We need the panel that closes the open front of a robot stand's lower step.

Measure heights from the floor and widths from the stand's middle. The panel lies against the front edge of a 15 mm deck whose top is at 252 mm. That edge has three M5 threads, at 0 and ±220 mm, 244.5 mm up. To left and right stand the side skirts, with their inner faces at ±327 mm; their ends project 3 mm past the deck's edge. Nothing supports the panel lower down.

It should look flush from the front and from above. Shoes will hit it: a 100 N push spread along the bottom edge should move it less than 3 mm. People also clean around it by hand. Indoor use, painted like the skirts. 200 a year.

The panel hangs from its top edge, so its thickness comes from the kick. Below the deck it is a cantilever 234 mm long and 653 mm wide. In 3 mm steel, clamped all along the deck, 100 N along the bottom would move it about 1.4 mm. In 1.5 mm sheet it would be eight times as much, near 11 mm. But three screws hold the panel only at spots 220 mm apart, and the plate twists between them. Reckoned as a plate held at those spots, the 3 mm panel moves about 2.4 to 2.9 mm, which leaves no sure margin under the 3 mm allowed. Before it is made, panel and deck need five screws instead of three, at 0, ±130 and ±260 mm; that brings the movement down to about 2 mm. Both must change together, since the panel's holes have to meet the deck's threads. Three millimetres also brings its face flush with the ends of the side skirts.

It is a flat laser-cut blank of S235, 653 × 249 mm, with no bends. The width leaves 0.5 mm to the skirt on each side, and the height runs from 3 mm above the floor to the deck's top. The screw holes give only 0.25 mm of play: if the panel reached down to the floor, its holes would miss their threads wherever the floor stands higher than that.

Three 5.5 mm holes match the deck's threads. The outer edges are broken by 0.5 mm, because hands meet them and paint thins on a sharp corner.

The model, in CadQuery, still has the three screw holes:

```python
"""End plate."""

import cadquery as cq

CLEAR = {3: 3.4, 4: 4.5, 5: 5.5, 6: 6.6, 8: 9, 10: 11, 12: 13.5}
DECK_X1 = 540
DECK_W = 660
DECK_H = 252
PLATE_T = 15
SKIRT_T = 3
SKIRT_GAP = 0.5
FLOOR_GAP = 3  # keeps the panel off an uneven floor
EDGE_BREAK = 0.5  # on the open cut edges of the plinth's plates and skirts
END_SCREWS = (-220, 0, 220)

DECK_INNER = DECK_W / 2 - SKIRT_T
DECK_SCREW_Z = DECK_H - PLATE_T / 2

plate = (
    cq.Workplane("YZ", origin=(DECK_X1 - SKIRT_T, 0, (FLOOR_GAP + DECK_H) / 2))
    .rect(2 * (DECK_INNER - SKIRT_GAP), DECK_H - FLOOR_GAP)
    .extrude(SKIRT_T)
    .faces(">X")
    .edges()
    .chamfer(EDGE_BREAK)
    .faces(">X")
    .workplane(origin=(DECK_X1, 0, DECK_SCREW_Z))
    .pushPoints([(y, 0) for y in END_SCREWS])
    .hole(CLEAR[5])
)

result = plate
```
